I need the loose jaw of a clamp that presses a rod against a fixed V block, 60 mm along the rod and 55 mm high. Datum: the jaw's front face, on the rod's centreline.

Rods run from 9.5 to 28.6 mm. The block's V is 130° and 4.5 mm deep, and the faces must not touch on the thinnest rod. Two M8 bolts pass square to the face, 20.5 mm above and below the rod, and pull 2.1 kN each through 15 mm washers seated 9 mm behind the face. The upper bolt swings out over the top edge with its nut still on, but must not slip out while tight. The lower one stays in, and the open jaw must rock on it by about 8°. Its nut has a 22 mm rim, whose underside turns 7.1 mm behind the washer's seat.

Expect sweat and damp. 20,000 a year from a die-casting shop, no milling.

The rod pushes in the middle and the bolts pull 20.5 mm away, so the jaw is a short beam with 2.1 kN × 20.5 mm = 43 N·m at its centre. The back slopes from 16.5 mm behind the face there, which leaves 12.5 mm behind the V outside the sunk panels, to 11 mm at the upper and lower edges. That also keeps it clear of the lower nut's rim.

I make it in die-cast A380 aluminium, 58 by 56 mm, powder coated against the damp. Its V is 140° and 4 mm deep; with the block's V, it leaves the faces 1.8 mm apart on a 9.5 mm rod. Slot, hole and seats all lie along the die's pull, so no slide or drilling is needed.

The upper slot is 10 mm wide at the face, the lower hole 10.5 mm, and both taper towards the back; the hole's play lets the jaw rock. The washers sit in sunk seats whose mouths are 11 mm wide at the floor, too narrow for a 15 mm washer. Two sunk panels in the back leave a rim, a spine and bosses round the bolts.

The model, in FreeCAD:

```python
"""Jaw."""

from math import radians, sqrt, tan

import FreeCAD as App
import Part
from FreeCAD import Vector

DRAFT = 1
COVER_DRAFT = 15  # hollows in the jaw's back let go of the cover die
EDGE_R = 0.6
POCKET_R = 1.2
MARK_DEPTH = 0.4  # round ejector marks
JAW_V = (140, 4)
V_BLEND_R = 6
V_ROOT_R = 2
PIVOT_Z = 20.5
JAW_L, JAW_H, JAW_T, JAW_RIDGE = 58, 56, 11, 16.5
JAW_SLOT, JAW_SEAT = 10, 9
JAW_HOLE = 10.5
JAW_FLARE = 3
SEAT_D = 15.2
SEAT_MOUTH = 11
JAW_MARK_D, JAW_MARK_PITCH = 6, 29
PANEL_DEPTH, PANEL_R, PANEL_FILLET, JAW_RIM, JAW_SPINE, JAW_BOSS_D = 7.5, 2.5, 1.5, 5.5, 10, 30  # two sunk panels in the back
SLOPE = tan(radians(DRAFT))
X_AXIS = Vector(1, 0, 0)


def both_sides(*half):
    """An outline that is symmetric about its first axis."""
    return [*half, *[(u, -v) for u, v in reversed(half) if v]]


def half_turn(body):
    """The same body at the jaw's other end."""
    return body.rotated(Vector(0, 0, 0), X_AXIS, 180)


def prism(points, way):
    """A prism that reaches equally far to both sides of its outline."""
    face = Part.Face(Part.makePolygon([*points, points[0]]))
    return face.translated(way * -1).extrude(way * 2)


def edges_at(body, *centres):
    """The edges that have their centres at the given points."""
    return [
        edge for edge in body.Edges
        if any(edge.CenterOfMass.isEqual(centre, 1e-4) for centre in centres)
    ]


def washer_seat(floor, way, radius, taper):
    """The room of a sunk seat, which keeps a tightened bolt from slipping out of its slot."""
    corner = SEAT_D / 2 + radius * tan(radians(45 - taper / 2))
    cone = Part.makeCone(corner, corner + JAW_T * tan(radians(taper)), JAW_T, floor, way)
    return cone.makeFillet(radius, edges_at(cone, floor))


def mouth_outline(x, grow):
    """The mouth's rectangle at a height x, grown outwards all round."""
    y = SEAT_MOUTH / 2 + grow
    z = SEAT_D / 4 + grow
    corners = [(-y, -z), (y, -z), (y, z), (-y, z), (-y, -z)]
    return Part.makePolygon([Vector(x, u, JAW_H / 2 + v) for u, v in corners])


def jaw_seat():
    """Each seat runs out at the jaw's edge through a mouth that is narrower than the washer."""
    seat = washer_seat(Vector(JAW_SEAT, 0, PIVOT_Z), X_AXIS, POCKET_R, COVER_DRAFT)
    widening = JAW_T * tan(radians(COVER_DRAFT))
    outlines = [mouth_outline(JAW_SEAT, 0), mouth_outline(JAW_SEAT + JAW_T, widening)]
    mouth = Part.makeLoft(outlines, True, True)
    mouth = mouth.makeFillet(POCKET_R, mouth.Edges)
    return seat.fuse(mouth).removeSplitter()


def half_width(angle, depth):
    """Of a V at its mouth."""
    return depth * tan(radians(angle / 2))


def panel_outline(x, grow):
    """The panel's rounded outline at a height x, grown outwards all round."""
    radius = PANEL_R + grow
    reach = JAW_BOSS_D / 2 + PANEL_R
    # centres of the rounds: spine to boss, boss to rim, corner of the rim
    ya = JAW_SPINE / 2 + PANEL_R
    za = PIVOT_Z - sqrt(reach**2 - ya**2)
    zb = JAW_H / 2 - JAW_RIM - PANEL_R
    yb = sqrt(reach**2 - (PIVOT_Z - zb) ** 2)
    yc = JAW_L / 2 - JAW_RIM - PANEL_R
    # ends of the arc around the boss
    k = radius / reach
    y1, z1 = ya - k * ya, za + k * (PIVOT_Z - za)
    y2, z2 = yb - k * yb, zb + k * (PIVOT_Z - zb)

    def line(start, end):
        return Part.makeLine(Vector(x, *start), Vector(x, *end))

    def arc(centre, start, end):
        """The shorter way around the centre."""
        centre, start, end = Vector(x, *centre), Vector(x, *start), Vector(x, *end)
        way = (start + end - centre * 2).normalize()
        return Part.Arc(start, centre + way * start.distanceToPoint(centre), end).toShape()

    return Part.Wire([
        line((ya - radius, -za), (ya - radius, za)),
        arc((ya, za), (ya - radius, za), (y1, z1)),
        arc((0, PIVOT_Z), (y1, z1), (y2, z2)),
        arc((yb, zb), (y2, z2), (yb, zb + radius)),
        line((yb, zb + radius), (yc, zb + radius)),
        arc((yc, zb), (yc, zb + radius), (yc + radius, zb)),
        line((yc + radius, zb), (yc + radius, -zb)),
        arc((yc, -zb), (yc + radius, -zb), (yc, -zb - radius)),
        line((yc, -zb - radius), (yb, -zb - radius)),
        arc((yb, -zb), (yb, -zb - radius), (y2, -z2)),
        arc((0, -PIVOT_Z), (y2, -z2), (y1, -z1)),
        arc((ya, -za), (y1, -z1), (ya - radius, -za)),
    ])


def jaw_panel():
    """A sunk panel of the jaw's back, between rim, spine and washer bosses."""
    base = JAW_T - PANEL_DEPTH
    outlines = [
        panel_outline(base, 0),
        panel_outline(base + JAW_RIDGE, JAW_RIDGE * tan(radians(COVER_DRAFT))),
    ]
    room = Part.makeLoft(outlines, True, True)
    profile = both_sides((JAW_RIDGE - PANEL_DEPTH, 0), (JAW_T - PANEL_DEPTH, JAW_H / 2), (0, JAW_H / 2))
    floor = prism([Vector(u, 0, v) for u, v in profile], Vector(0, JAW_L, 0))
    floor = floor.makeFillet(V_BLEND_R, edges_at(floor, Vector(JAW_RIDGE - PANEL_DEPTH, 0, 0)))
    room = room.cut(floor)
    # the fillet runs on around the whole floor
    lowest = min(edge.CenterOfMass.x for edge in room.Edges)
    return room.makeFillet(PANEL_FILLET, [edge for edge in room.Edges if edge.CenterOfMass.x < lowest + 1e-4])


def slot_outline(x, radius):
    """The open slot's outline at a height x, round at the bolt and running out past the jaw's edge."""
    left, right = Vector(x, -radius, PIVOT_Z), Vector(x, radius, PIVOT_Z)
    arc = Part.Arc(left, Vector(x, 0, PIVOT_Z - radius), right).toShape()
    sides = Part.makePolygon([right, Vector(x, radius, JAW_H), Vector(x, -radius, JAW_H), left])
    return Part.Wire([arc, *sides.Edges])


panel = jaw_panel()
seat = jaw_seat()
v_half = half_width(*JAW_V)

profile = both_sides((JAW_RIDGE, 0), (JAW_T, JAW_H / 2), (0, JAW_H / 2 - JAW_T * SLOPE), (0, v_half), (JAW_V[1], 0))
jaw = prism([Vector(u, 0, v) for u, v in profile], Vector(0, JAW_L, 0))
# round the root of the V, and blend its flanks into the face
jaw = jaw.makeFillet(V_ROOT_R, edges_at(jaw, Vector(JAW_V[1], 0, 0)))
jaw = jaw.makeFillet(V_BLEND_R, edges_at(jaw, Vector(0, 0, -v_half), Vector(0, 0, v_half)))

# drafted ends
ends = prism(
    [
        Vector(-JAW_T, JAW_L / 2 - 2 * JAW_T * SLOPE, 0),
        Vector(-JAW_T, -JAW_L / 2 + 2 * JAW_T * SLOPE, 0),
        Vector(2 * JAW_T, -JAW_L / 2 - JAW_T * SLOPE, 0),
        Vector(2 * JAW_T, JAW_L / 2 + JAW_T * SLOPE, 0),
    ],
    Vector(0, 0, JAW_H),
)
jaw = jaw.common(ends)

# open slot for the upper bolt, hole for the lower one
narrowing = JAW_RIDGE * tan(radians(JAW_FLARE))
slot = Part.makeLoft(
    [slot_outline(0, JAW_SLOT / 2), slot_outline(JAW_RIDGE, JAW_SLOT / 2 - narrowing)], True, True
)
hole = Part.makeCone(JAW_HOLE / 2, JAW_HOLE / 2 - narrowing, JAW_RIDGE, Vector(0, 0, -PIVOT_Z), X_AXIS)
jaw = jaw.cut(slot).cut(hole)
jaw = jaw.cut(panel).cut(half_turn(panel))
jaw = jaw.makeFillet(EDGE_R, jaw.Edges)
jaw = jaw.cut(seat).cut(half_turn(seat))

marks = [
    Part.makeCylinder(JAW_MARK_D / 2, MARK_DEPTH, Vector(0, y, z), X_AXIS)
    for y in (-JAW_MARK_PITCH / 2, JAW_MARK_PITCH / 2)
    for z in (-PIVOT_Z, PIVOT_Z)
]
result = jaw.cut(marks)
Part.show(result)
```
